Each pneumatic cylinder body is closed by a cover at both ends; we need 20,000 covers a year. Datum: bore axis on the joint face, Z outward.

The bore is 54 mm. The body's outline reaches from X -32.7 to 37.7 and from Y -37.7 to 32.7, and is symmetric about the diagonal Y = -X. M6 socket screws sit at X 2.5 ± 26, Y -2.5 ± 26, with heads flush. A 4 mm air gallery opens at X 29.7, Y -8.9 and must feed the cylinder. At the body's other end all of this is mirrored in X.

The piston's 48 mm crown comes out to Z 4.8, with a dish in its middle 3 mm deep, 18 across at the mouth and 12 at the floor. An M8 stop screw on the axis takes 1,920 N from it. A 25 mm lock nut seats at Z 14 over an 8 x 2 O-ring. Pressure is 8.4 bar, and the outside gets splashed.

The other end is a mirror image, but the outline's diagonal symmetry lets one cover serve both if it is turned a quarter round. It then needs two air notches, mirrored about that diagonal; one is always idle. At 20,000 a year I die-cast it in A380, mill the sealing faces and paint it.

The plate is 9 mm thick. Counterbores 6 deep sink the screw heads and leave 3 mm beneath them. A recess 5.2 deep and 49.5 across clears the crown by 0.4 mm. A 5 mm boss brings the nut's seat to Z 14. It is cored round a hub that gives the stop screw 8.9 mm of thread, 1.1 diameters. The hub ends at Z 3.5, inside the crown's dish, and clears its flank by 0.5 mm.

A 53.9 mm spigot centres the cover. The seal groove runs round the bore and both notches, 1.15 deep for a 1.5 mm cord, a squeeze of 23%. The curved channel across the outer face is 2 mm deep.

The model, in build123d:

```python
"""End cap."""

from functools import cache
from math import acos, atan2, cos, degrees, hypot, radians, sin, tan
from build123d import *

M8 = (8, 1.25, 6.8)
LEAD_IN = 0.5
BODY_W = 70.4
THICK_SIDE = 37.7  # from the bore's axis to the outline's +X and -Y sides
THIN_SIDE = BODY_W - THICK_SIDE
STEP_AT, STEP_RUN, STEP_DEPTH = 22, 1, 2.2
CORNER_R, SHOULDER_R, STEP_R, STEP_ROOT_R = 10, 3, 1.5, 1
BORE_D = 54
GALLERY, GALLERY_D = (29.7, -8.9), 4  # carries air to both caps
SCREW_PITCH = 52
SECTION_MID = (THICK_SIDE - THIN_SIDE) / 2
CORNERS = ((-1, -1), (1, -1), (1, 1), (-1, 1))
CAP_SCREWS = [(SECTION_MID + i * SCREW_PITCH / 2, -SECTION_MID + j * SCREW_PITCH / 2) for i, j in CORNERS]
CAP_T, CAP_DRAFT, CAP_CORNER_R, CAP_EDGE_R = 9, 2, 8.5, 1
CHANNEL_DEPTH, CHANNEL_WALL, CHANNEL_BLEND = 2, 2.3, 1.5
CHANNEL_INNER, CHANNEL_OUTER = (25.6, 6.5), (33.4, -2)  # radius of the bend, lean of the straight runs
BOSS_H, BOSS_FOOT_D, BOSS_DRAFT, BOSS_SHOULDER_R, BOSS_BLEND = 5, 28.5, 4, 1.8, 0.8
CBORE_D, CBORE_DEPTH, CBORE_R, SCREW_CLEAR_D = 11.5, 6, 0.5, 6.4
SPIGOT_D, SPIGOT_H = BORE_D - 0.1, 1.5
RECESS_D, RECESS_DEPTH = 49.5, 5.2
BOSS_CORE_D, BOSS_CORE_DEPTH = 22, 9
BOSS_HUB_D, BOSS_HUB_Z = 14, 3.5  # carries the stop screw on 1.1 diameters of thread
CORE_DRAFT, CORE_R = 5, 1
NOTCHES = (GALLERY, (-GALLERY[1], -GALLERY[0]))  # the first meets the gallery at one end of the body, the second at the other
NOTCH_DEPTH = 2.5  # leads the air from the gallery behind the piston
CAP_GROOVE_W = 2.1
CAP_GROOVE_DEPTH = 1.15
EAR_R = 4
CAP_SEAL_R = (SPIGOT_D + CAP_GROOVE_W) / 2
STOP_RECESS_D = 13
STOP_RECESS_DEPTH = 1.6
CONE_D = 25
UP = (Align.CENTER, Align.CENTER, Align.MIN)
DOWN = (Align.CENTER, Align.CENTER, Align.MAX)


def slope(angle):
    return tan(radians(angle))


def polar(radius, angle):
    return radius * cos(radians(angle)), radius * sin(radians(angle))


def rounded_outline(corners):
    """A face from corners (x, y, radius)."""
    with BuildSketch() as outline:
        Polygon(*[corner[:2] for corner in corners], align=None)
        for x, y, radius in corners:
            if radius:
                fillet(outline.vertices().sort_by_distance((x, y, 0))[0], radius)
    return outline.sketch


def turned(profile):
    """A solid of revolution about z from points (radius, z) or (radius, z, fillet)."""
    half = rounded_outline([(*point, 0)[:3] for point in profile])
    with BuildPart() as solid:
        revolve(Plane.XZ * half, Axis.Z)
    return solid.part


def section(corner=CORNER_R):
    """The outline of body and caps about the bore's axis; it is symmetric about one diagonal."""
    shoulder = THIN_SIDE - STEP_DEPTH
    side = [(THICK_SIDE, shoulder, SHOULDER_R), (STEP_AT + STEP_RUN, shoulder, STEP_ROOT_R), (STEP_AT, THIN_SIDE, STEP_R)]
    return rounded_outline([(THICK_SIDE, -THICK_SIDE, corner), *side, (-THIN_SIDE, THIN_SIDE, corner),
                            *[(-y, -x, radius) for x, y, radius in reversed(side)]])


def channel_outline(inset):
    """The curved channel on a cap's face: each side is a bend about the bore's axis and two straight runs."""
    with BuildSketch() as outline:
        with BuildLine():
            ends = []
            for (radius, lean), way in ((CHANNEL_INNER, 1), (CHANNEL_OUTER, -1)):
                radius += way * inset
                upper, lower = Vector(polar(radius, lean)), Vector(polar(radius, -90 - lean))
                ThreePointArc(upper, polar(radius, -45), lower)
                ends.append((PolarLine(upper, BODY_W, 90 + lean) @ 1, PolarLine(lower, BODY_W, 180 - lean) @ 1))
            for inner, outer in zip(*ends):
                Line(inner, outer)
        make_face()
    return outline.sketch


def seal_track(offset=0):
    """The cap seal's way round the bore and both notches, anticlockwise: (start, end, radius) of each arc, with straights between them."""
    ring, ear = CAP_SEAL_R + offset, EAR_R + offset
    spread = degrees(acos((ring - ear) / hypot(*GALLERY)))
    first, second = (degrees(atan2(y, x)) for x, y in NOTCHES)
    turns = (first + spread, second - spread, (first + second) / 2, first + spread)
    return [(Vector(centre) + Vector(polar(radius, start)), Vector(centre) + Vector(polar(radius, end)), radius)
            for centre, radius, start, end in zip(((0, 0), *reversed(NOTCHES)), (ring, ear, ear), turns, turns[1:])]


def seal_line(offset=0):
    ring, *ears = arcs = seal_track(offset)
    with BuildLine() as track:
        RadiusArc(*ring, short_sagitta=False)
        for start, end, radius in ears:
            RadiusArc(start, end, -radius)
        for before, after in zip(arcs, [*ears, ring]):
            Line(before[1], after[0])
    return track.wire()


@cache
def cap_casting(stock=0):
    """The cap as it leaves the die; stock lies on joint face, spigot and boss."""
    outline, mouth, floor = section(CAP_CORNER_R), channel_outline(0), channel_outline(CHANNEL_WALL)
    top = CAP_T + BOSS_H
    with BuildPart() as cap:
        # face with its channel, cut to the body's outline and rounded all along the rim
        Cylinder(BODY_W, CAP_T, align=UP)
        loft([Pos(Z=CAP_T) * mouth, Pos(Z=CAP_T - CHANNEL_DEPTH) * floor], ruled=True, mode=Mode.SUBTRACT)
        fillet([edge for edge in cap.edges() if (edge @ 0.5).length < 0.9 * BODY_W], CHANNEL_BLEND)
        extrude(outline, CAP_T + 1, dir=(0, 0, 1), taper=CAP_DRAFT, mode=Mode.INTERSECT)
        sides = [face for face in cap.faces() if face.bounding_box().size.Z > CAP_T / 2]
        fillet([edge for face in sides for edge in face.edges() if edge.bounding_box().min.Z > CAP_T / 2], CAP_EDGE_R)
        # round-shouldered boss for the lock nut
        add(turned([(0, CAP_T), (BOSS_FOOT_D / 2, CAP_T), (BOSS_FOOT_D / 2 - BOSS_H * slope(BOSS_DRAFT), top, BOSS_SHOULDER_R), (0, top)]))
        fillet(cap.edges(Select.LAST).filter_by(GeomType.CIRCLE).sort_by(Axis.Z)[0], BOSS_BLEND)
        # spigot, which centres the cap in the bore
        spigot = SPIGOT_D / 2 + stock
        if stock:
            extrude(outline, stock, dir=(0, 0, -1))
            with Locations((0, 0, top)):
                Cone(CONE_D / 2 - stock, CONE_D / 2 - 2 * stock, stock, align=UP)
        add(turned([(0, 0), (spigot, 0), (spigot, LEAD_IN - SPIGOT_H), (spigot - LEAD_IN, -SPIGOT_H), (0, -SPIGOT_H)]))
        # room for the piston's crown, and the core under the boss
        lean, core_h = slope(CORE_DRAFT), BOSS_CORE_DEPTH - RECESS_DEPTH
        add(turned([(0, -SPIGOT_H), (RECESS_D / 2 + lean * (RECESS_DEPTH + SPIGOT_H), -SPIGOT_H), (RECESS_D / 2, RECESS_DEPTH, CORE_R),
                    (BOSS_CORE_D / 2, RECESS_DEPTH, CORE_R), (BOSS_CORE_D / 2 - lean * core_h, BOSS_CORE_DEPTH, CORE_R),
                    (BOSS_HUB_D / 2 + lean * (BOSS_CORE_DEPTH - BOSS_HUB_Z), BOSS_CORE_DEPTH, CORE_R), (BOSS_HUB_D / 2, BOSS_HUB_Z), (0, BOSS_HUB_Z)]),
            mode=Mode.SUBTRACT)
        # air notches
        with BuildSketch(Plane.XY.offset(NOTCH_DEPTH)):
            for notch in NOTCHES:
                SlotCenterPoint(Vector(notch) * 0.8, notch, GALLERY_D)
        extrude(amount=-NOTCH_DEPTH - SPIGOT_H, taper=-CORE_DRAFT, mode=Mode.SUBTRACT)
        # counterbores
        with Locations(*[(x, y, CAP_T - CBORE_DEPTH) for x, y in CAP_SCREWS]):
            add(turned([(0, 0), (CBORE_D / 2 - CBORE_DEPTH * slope(CAP_DRAFT), 0, CBORE_R), (CBORE_D / 2, CBORE_DEPTH), (0, CBORE_DEPTH)]), mode=Mode.SUBTRACT)
    return cap.part


casting = cap_casting()
groove = Face(seal_line(CAP_GROOVE_W / 2), [seal_line(-CAP_GROOVE_W / 2)])
with BuildPart() as cap:
    add(casting)
    extrude(groove, CAP_GROOVE_DEPTH, dir=(0, 0, 1), mode=Mode.SUBTRACT)
    with Locations(*CAP_SCREWS):
        Hole(SCREW_CLEAR_D / 2)
    Hole(M8[0] / 2)
    with Locations((0, 0, CAP_T + BOSS_H)):
        Cylinder(STOP_RECESS_D / 2, STOP_RECESS_DEPTH, align=DOWN, mode=Mode.SUBTRACT)

result = cap.part
```
